At the tip of a drone's arm, two motors stand back to back, one facing up and one down, each on a flat seat plate. This housing joins both plates to the arm. The arm is a box tube, 22 mm wide and 40 high, that ends 12 mm past the motors' axis. An aluminium insert, bonded inside the arm's tip, backs its thin wall and has an M4 thread, reached through a hole in the arm's side at mid-height, 2.5 mm past that axis. Two speed controllers, 17 x 5 x 34 mm, must fit beside the arm and lose their heat to the propellers' wash. Screw heads stand 3 mm into the housing from each seat plate. Together the motors lift 43 N, and a push of 50 N may come from the side. Annual quantity: 1,200.

Cut from solid, a housing of 57 x 48 x 48 mm would start as 355 g of aluminium and lose most of it. An extrusion in 6063 gives the same walls by the metre, so the pod is a sawn length with a few holes.

Its length of 48 mm leaves 4 mm above and below the arm, enough for the 3 mm screw heads. The side walls are 1.4 to 2.4 mm thick; each has a flat stretch with two lips that keep a speed controller from shifting sideways. Thermal tape holds it to the wall, so the wall is its heat sink.

A hollow rib, 8 mm wide, reaches in to the arm's side. One M4 bolt through it draws the arm tight: 1.5 N m gives about 1,900 N. At the root, the arm passes through a milled opening with 0.4 mm of play. The corners are thick enough for M2.5 threads, 7.5 deep, at both ends.

The part in FreeCAD (millimetres):

```python
"""Pod. Slides onto the arm. One bolt, through the rib and tightened to 1.5 N m, clamps the arm's wall between the rib and the tip insert.
It stands in the propellers' wash, and is the heat sink of the two speed controllers beside the arm."""

import math

import FreeCAD as App
import Part
from FreeCAD import Vector

PITCH = {2: 0.4, 2.5: 0.45, 3: 0.5, 4: 0.7, 8: 0.75}
CLEAR = {2: 2.2, 2.5: 2.7, 3: 3.2, 4: 4.3}
ARM_W, ARM_H, ARM_R = 22, 40, 2
POD_H, POD_HALF, POD_ROOT, POD_WALL, POD_BOLT_X = 48, 24, -31, 3, 2.5
POD_PLAY, POD_SKIN, POD_RIB_W, POD_RIB_VOID, POD_LIP = 0.4, 1.5, 8, (5.4, 10, 2), (1, 1.4)
POD_OUTLINE = [(POD_ROOT, 18.5, 3), (-8, POD_HALF, 20), (12, POD_HALF, 10), (26, 16, 4)]
POD_FLAT = [(-24, 18.8), (POD_BOLT_X - POD_RIB_W / 2, POD_HALF - POD_SKIN)]  # the wall that cools a speed controller
POD_ROOM = ([(POD_ROOT + POD_WALL, 12.5, 0.5), (POD_FLAT[0][0], 12.5, 2.5), *[(*corner, 1) for corner in POD_FLAT]],
            [(11.6, POD_HALF - POD_SKIN, 8), (19, 18.3, 1), (19, 11, 2.5), (24.5, 11, 1)])  # before and after the rib
POD_SCREWS, POD_THREAD = [(-26.5, 15), (21.5, 13.5)], 7.5
ESC_SIZE, ESC_PLAY = (17, 5, 34), 0.5


def whole(half):
    """A closed outline from one half."""
    return [*half, *[(x, -y, r) for x, y, r in reversed(half)]]


SEAT_SCREWS = [(x, s * y) for x, y in POD_SCREWS for s in (1, -1)]


def rounded(corners):
    """A face through corners (x, y, radius)."""
    points = [Vector(x, y, 0) for x, y, _ in corners]
    arcs = []
    for i, (x, y, radius) in enumerate(corners):
        corner = points[i]
        before = (points[i - 1] - corner).normalize()
        after = (points[(i + 1) % len(points)] - corner).normalize()
        half = before.getAngle(after) / 2
        reach = radius / math.tan(half)
        middle = (before + after).normalize() * (radius / math.sin(half) - radius)
        arcs.append((corner + before * reach, corner + middle, corner + after * reach))
    edges = []
    for i, arc in enumerate(arcs):
        edges.append(Part.LineSegment(arcs[i - 1][2], arc[0]).toShape())
        edges.append(Part.Arc(*arc).toShape())
    return Part.Face(Part.Wire(edges))


def tapped(d, depth):
    """What drill and tap take out of a blind hole, from z = 0 down."""
    core, end = (d - PITCH[d]) / 2, depth + 2 * PITCH[d]
    points = [(0, 0), (d / 2, 0), (d / 2, -depth), (core, -depth), (core, -end), (0, -end - 0.6 * core), (0, 0)]
    profile = Part.Face(Part.makePolygon([Vector(r, 0, z) for r, z in points]))
    return profile.revolve(Vector(0, 0, 0), Vector(0, 0, 1), 360)


def esc_lips(s):
    """The two lips for a speed controller, on the flat wall of one side."""
    (x0, y0), (x1, y1) = POD_FLAT
    a = POD_LIP[0] / 2
    b = POD_LIP[1] - a
    slot = Part.Face(Part.Wire([
        Part.LineSegment(Vector(a, -b, 0), Vector(a, b, 0)).toShape(),
        Part.Arc(Vector(a, b, 0), Vector(0, POD_LIP[1], 0), Vector(-a, b, 0)).toShape(),
        Part.LineSegment(Vector(-a, b, 0), Vector(-a, -b, 0)).toShape(),
        Part.Arc(Vector(-a, -b, 0), Vector(0, -POD_LIP[1], 0), Vector(a, -b, 0)).toShape(),
    ]))
    lip = slot.extrude(Vector(0, 0, POD_H))
    wall = App.Placement(Vector((x0 + x1) / 2, s * (y0 + y1) / 2, -POD_H / 2),
                         App.Rotation(Vector(0, 0, 1), math.degrees(math.atan2(s * (y1 - y0), x1 - x0))))
    offset = (ESC_SIZE[0] + ESC_PLAY + POD_LIP[0]) / 2
    return [lip.translated(Vector(x, 0, 0)).transformed(wall.toMatrix()) for x in (offset, -offset)]


def pod_body():
    """A screw port in each corner, two lips for each speed controller, and on one side a hollow rib that the arm lies against."""
    (root, tip), (a, b) = POD_ROOM, (POD_BOLT_X - POD_RIB_W / 2, POD_BOLT_X + POD_RIB_W / 2)
    rib = [(a, ARM_W / 2, 1), (b, ARM_W / 2, 1), (b, POD_HALF - POD_SKIN, 1)]
    room = [*root, *rib, *tip, *[(x, -y, r) for x, y, r in reversed(root + tip)]]
    width, height, radius = POD_RIB_VOID
    left, right = POD_BOLT_X - width / 2, POD_BOLT_X + width / 2
    top = POD_HALF - POD_SKIN
    void = [(left, top, radius), (right, top, radius), (right, top - height, radius), (left, top - height, radius)]
    outer, inner, hollow = [
        rounded(corners).translated(Vector(0, 0, -POD_H / 2)).extrude(Vector(0, 0, POD_H))
        for corners in (whole(POD_OUTLINE), room, void)
    ]
    return outer.cut(inner).cut(hollow).multiFuse(esc_lips(1) + esc_lips(-1)).removeSplitter()


pod = pod_body()

arm_y, arm_z = (ARM_W + POD_PLAY) / 2, (ARM_H + POD_PLAY) / 2
arm = rounded(whole([(-arm_y, arm_z, ARM_R), (arm_y, arm_z, ARM_R)])).extrude(Vector(0, 0, POD_WALL + 1))
# x along y, y along z
arm.Placement = App.Placement(Vector(POD_ROOT, 0, 0), App.Rotation(Vector(1, 1, 1), 120))
pod = pod.cut(arm)

down = tapped(2.5, POD_THREAD)
up = down.rotated(Vector(0, 0, 0), Vector(1, 0, 0), 180)
for x, y in SEAT_SCREWS:
    pod = pod.cut(down.translated(Vector(x, y, POD_H / 2)))
    pod = pod.cut(up.translated(Vector(x, y, -POD_H / 2)))

pod = pod.cut(Part.makeCylinder(CLEAR[4] / 2, POD_HALF, Vector(POD_BOLT_X, 0, 0), Vector(0, 1, 0)))

result = pod.removeSplitter()
Part.show(result)
```
